This half of a prosthetic hand's skeleton stands on the wrist's base plate, held by four M3 screws 6 mm to either side and 13 mm above and below the wrist axis. Measured from the plate along the hand, then up from the wrist axis, it carries the finger shaft at 54.5/6, the pinion shaft at 34.0/2.4, a gear cartridge at 27.2/−13.0 and the motor at 10.6/1.5 mm, all lying across the hand; the shafts run in bushes 7 mm outside and 3 mm long, the cartridge is 21 mm across with a 22 mm shoulder, and the motor is 19 mm and goes in with two 1.3 mm leads attached. The other half meets it with 4.45 mm spigots at 19.3/12.2, 11.5/−13.3 and 30.9/−27.5, each drawn up by an M2.5 screw. On the outside, M2 screws hold the circuit board at 25.5/6.5 and 49.0/−4.5 and the motor's plate at 11.5/−13.3 and 16.5/12.2. An M2.5 screw from the fingers' side keeps the cartridge in, and two 2 mm pins set the base plate, 13.5 mm above and 11 mm below the wrist axis. Leaning puts 450 N on the fingers 82 mm from the plate, and we need 1,200 light ones a year.

Two gear meshes depend on this piece, with centres 20.8 and 16.8 mm apart, so every gear bore is milled from the inner side in one set-up. Aluminium 7075-T6 keeps it light and still holds threads.

The shafts need only a 3 mm cheek, as long as their bushes. Toward the plate the section deepens to feet up to 19.5 mm across the hand. Leaning brings 450 × 0.082 = 37 N m there. Over the 26 mm between the screw rows that is 1,400 N, or 700 N for each of two M3 screws, whose holes are threaded 5 mm deep.

The cartridge's bore is 21.04 mm and runs 16 mm from the face that stops its shoulder. The motor's bore is 19.2 mm, with a 3.4 mm notch opening into it so that the leads slide through with the motor. The spigot seats are 4.5 mm, which leaves 0.05 mm of play so that all three go in at once.

CAD program (FreeCAD, mm):

```python
"""Ulnar frame: the half on the little finger's side.

X runs along the hand, and the frame stands on the base plate at X = 6.5, so take 6.5 off for a distance from the plate.
Y runs up from the wrist axis, and Z across the hand from that axis toward the thumb.
"""

import math
import FreeCAD as App
import Part
from FreeCAD import Vector


def cos(degrees):
    return math.cos(math.radians(degrees))


def sin(degrees):
    return math.sin(math.radians(degrees))


def polar(radius, degrees):
    return Vector(radius * cos(degrees), radius * sin(degrees), 0)


class Gear:
    def __init__(self, module, teeth, shift=0):
        self.module, self.teeth, self.shift = module, teeth, shift


class Thread:
    def __init__(self, d, pitch, start, end):
        self.d, self.pitch, self.start, self.end = d, pitch, start, end


RUN = 0.04
LEAD_IN = 0.3  # chamfer at the mouth of a seat
BASE_Y = 2.5  # outer face of the base plate
BASE_T = 4
SECTOR, PINION = Gear(0.8, 42, -0.4), Gear(0.8, 10, 0.4)
WHEEL, OUTPUT = Gear(0.6, 42, -0.3), Gear(0.6, 14, 0.3)
PULLEY_TEETH, BELT_TEETH, BELT_PITCH = 14, 36, 2
BELT_CENTRES = BELT_PITCH * (BELT_TEETH - PULLEY_TEETH) / 2
FINGER_AXIS = Vector(61, 6, 0)
TO_PINION, TO_CARTRIDGE, TO_MOTOR = 190, 246, 139
PINION_AXIS = FINGER_AXIS + polar(SECTOR.module * (SECTOR.teeth + PINION.teeth) / 2, TO_PINION)
CARTRIDGE_AXIS = PINION_AXIS + polar(WHEEL.module * (WHEEL.teeth + OUTPUT.teeth) / 2, TO_CARTRIDGE)
MOTOR_AXIS = CARTRIDGE_AXIS + polar(BELT_CENTRES, TO_MOTOR)
ULNAR_CHEEK = (-3, 0)
FOOT_X = -9.5
POST_X = -6
SPLIT_X = 10
FOOT_Y, FOOT_HALF, PALMAR_FOOT_Z = BASE_Y + BASE_T, 16.5, -7
PILLARS = [Vector(25.8, 12.2, 0), Vector(18, -13.3, 0), Vector(37.4, -27.5, 0)]
PILLAR_R = 3.3
SPIGOT_D = 4.5
SPIGOT_L = 1.5
PALM_STEP_X = 3
PILLAR_THREAD = Thread(2.5, 0.45, SPLIT_X - SPIGOT_L, 2)
BOARD_POSTS, POST_R = [Vector(32, 6.5, 0), Vector(55.5, -4.5, 0)], 2.6
BASE_SCREWS, BASE_THREAD_L = [(x, z) for x in (-6, 6) for z in (-13, 13)], 5
BASE_PINS = [(0, 13.5), (0, -11)]
BASE_PIN = (2, 6)
BASE_PIN_DEPTH = 4
PLATE_POSTS = [PILLARS[1], Vector(23, 12.2, 0)]
PLATE_THREAD_L = 6
SADDLE_R = 12.2
FINGER_EYE_R = 6
KEEPER_X, KEEPER_FLAT = -3, 14.3  # the screw that keeps the cartridge, and its seat from the cartridge's axis
LEAD_NOTCH, LEAD_NOTCH_D = MOTOR_AXIS + polar(10.4, 141), 3.4  # open to the motor's bore: the motor slides in with its leads on
CHEEK_WINDOW, CHEEK_WINDOW_D = Vector(50.5, 4.5, 0), 6
PIVOT_D = 5
BUSH_WALL = 1
HOUSING_D = 21
MOTOR_D = 19
MOTOR_BORE = MOTOR_D + 0.2


def tangents(wheels):
    """The straight runs from each circle (centre, radius) to the next, with the circles on their left; a negative radius is a hollow."""
    runs = []
    for (a, ra), (b, rb) in zip(wheels, wheels[1:]):
        turn = App.Rotation(Vector(0, 0, 1), -math.degrees(math.acos((ra - rb) / (b - a).Length)))
        normal = turn.multVec((b - a).normalize())
        runs.append((a + normal * ra, b + normal * rb))
    return runs


def tangent_arc(start, tangent, end):
    """An arc between two points that sets off along the tangent."""
    chord = end - start
    length = chord.Length
    way, across = Vector(tangent).normalize(), Vector(chord).normalize()
    middle = start + (way + across) * (length / (2 * (1 + way.dot(across))))
    return Part.Arc(start, middle, end).toShape()


def runs_and_arcs(runs):
    """Each straight run but the last, and the arc that leads on to the next."""
    return [edge for (start, end), (onward, _) in zip(runs, runs[1:])
            for edge in (Part.LineSegment(start, end).toShape(), tangent_arc(end, end - start, onward))]


def outline(*wheels):
    """A face whose rim runs counter-clockwise round circles, tangent from each to the next."""
    return Part.Face(Part.Wire(runs_and_arcs(tangents(wheels + wheels[:2]))))


def polygon(*corners):
    return Part.Face(Part.makePolygon([Vector(x, y, 0) for x, y in corners + corners[:1]]))


def layer(sketch, span):
    """Extrudes a sketch between two heights."""
    return sketch.translated(Vector(0, 0, min(span))).extrude(Vector(0, 0, abs(span[1] - span[0])))


def holes(places, d, span, lead_in=0):
    """Round holes along Z from the first height to the second, with a chamfer at the mouth."""
    mouth, floor = span
    way = Vector(0, 0, math.copysign(1, floor - mouth))
    tools = []
    for place in places:
        at = place + Vector(0, 0, mouth)
        tools.append(Part.makeCylinder(d / 2, abs(floor - mouth), at, way))
        if lead_in:
            tools.append(Part.makeCone(d / 2 + lead_in, d / 2, lead_in, at, way))
    return tools


def side_hole(at, d, depth):
    return Part.makeCylinder(d / 2, depth, at, Vector(1, 0, 0))


ULNAR_THROUGH = (SPLIT_X, FOOT_X)
BUSH_D = PIVOT_D + 2 * BUSH_WALL


def band(y0, y1, z0, z1):
    return polygon((y0, z0), (y1, z0), (y1, z1), (y0, z1))


KEEPER_BOSS = [(CARTRIDGE_AXIS + Vector(KEEPER_FLAT - 2, z, 0), 2) for z in (-3.5, 3)]


def ulnar_rim():
    return outline((Vector(FOOT_Y + 1, 1 - FOOT_HALF, 0), 1), (Vector(15.5, -FOOT_HALF - 6.3, 0), -6), (PILLARS[2], PILLAR_R), KEEPER_BOSS[0],
                   (CARTRIDGE_AXIS + Vector(KEEPER_FLAT + 3.2, 3.1, 0), -3.2), (BOARD_POSTS[1], POST_R), (FINGER_AXIS, FINGER_EYE_R),
                   (Vector(46, 31, 0), -20), (Vector(31.5, 12.8, 0), POST_R), (Vector(FOOT_Y + 1, FOOT_HALF - 1, 0), 1))


rim, (dorsal, palmar, _) = ulnar_rim(), PILLARS
step = CARTRIDGE_AXIS.y - SADDLE_R - 0.2
beam = rim.common(outline((Vector(0, 14, 0), PILLAR_R), (dorsal, PILLAR_R), (dorsal + Vector(0, 8, 0), PILLAR_R), (Vector(0, 20, 0), PILLAR_R)))  # from the dorsal foot over the motor
saddle = polygon((0, PALMAR_FOOT_Z), (CARTRIDGE_AXIS.x, PALMAR_FOOT_Z), (CARTRIDGE_AXIS.x, -19), (50, -19), (50, -35), (0, -35))

half = layer(rim, ULNAR_CHEEK)
for sketch, span in [
    (beam, (0, SPLIT_X)),
    (beam.common(band(0, PLATE_POSTS[1].x + 2.5, 0, 20)), (FOOT_X, 0)),
    (rim.common(band(0, palmar.x + 3, -25, PALMAR_FOOT_Z)), ULNAR_THROUGH),  # palmar foot
    (rim.common(band(0, CARTRIDGE_AXIS.x, -30, PALMAR_FOOT_Z)), (POST_X, 0)),
    (rim.common(saddle), (0, SPLIT_X)),  # saddle under the cartridge
    (outline((CARTRIDGE_AXIS, SADDLE_R), *KEEPER_BOSS).common(rim), (POST_X, ULNAR_CHEEK[0])),  # ring round it
]:
    half = half.fuse(layer(sketch, span)).removeSplitter()
half = half.cut(layer(band(0, 60, -40, step), (FOOT_X, PALM_STEP_X)))  # room for the palm's skin
for post in BOARD_POSTS:
    half = half.fuse(Part.makeCylinder(POST_R, -POST_X, post + Vector(0, 0, POST_X))).removeSplitter()

cuts = holes([MOTOR_AXIS], MOTOR_BORE, ULNAR_THROUGH)
cuts += holes([LEAD_NOTCH], LEAD_NOTCH_D, ULNAR_THROUGH)
cuts += holes([CARTRIDGE_AXIS], HOUSING_D + RUN, (POST_X, SPLIT_X), LEAD_IN)
cuts += holes([FINGER_AXIS, PINION_AXIS], BUSH_D, ULNAR_CHEEK[::-1], LEAD_IN)
cuts += holes(PILLARS, SPIGOT_D, (SPLIT_X, SPLIT_X - SPIGOT_L), LEAD_IN)
cuts += holes(PILLARS, PILLAR_THREAD.d, (PILLAR_THREAD.start, PILLAR_THREAD.end))
cuts += holes(BOARD_POSTS, 2, (POST_X, 0))
cuts += holes(PLATE_POSTS, 2, (FOOT_X, FOOT_X + PLATE_THREAD_L))
cuts += holes([CHEEK_WINDOW], CHEEK_WINDOW_D, ULNAR_CHEEK)
for x, z in BASE_SCREWS:
    cuts.append(side_hole(Vector(FOOT_Y, z, x), 3, BASE_THREAD_L))
for x, z in BASE_PINS:
    cuts.append(side_hole(Vector(FOOT_Y, z, x), BASE_PIN[0], BASE_PIN_DEPTH))
cuts.append(side_hole(CARTRIDGE_AXIS + Vector(0, 0, KEEPER_X), 2.5, KEEPER_FLAT))
for tool in cuts:
    half = half.cut(tool)

result = half.removeSplitter()
Part.show(result)
```
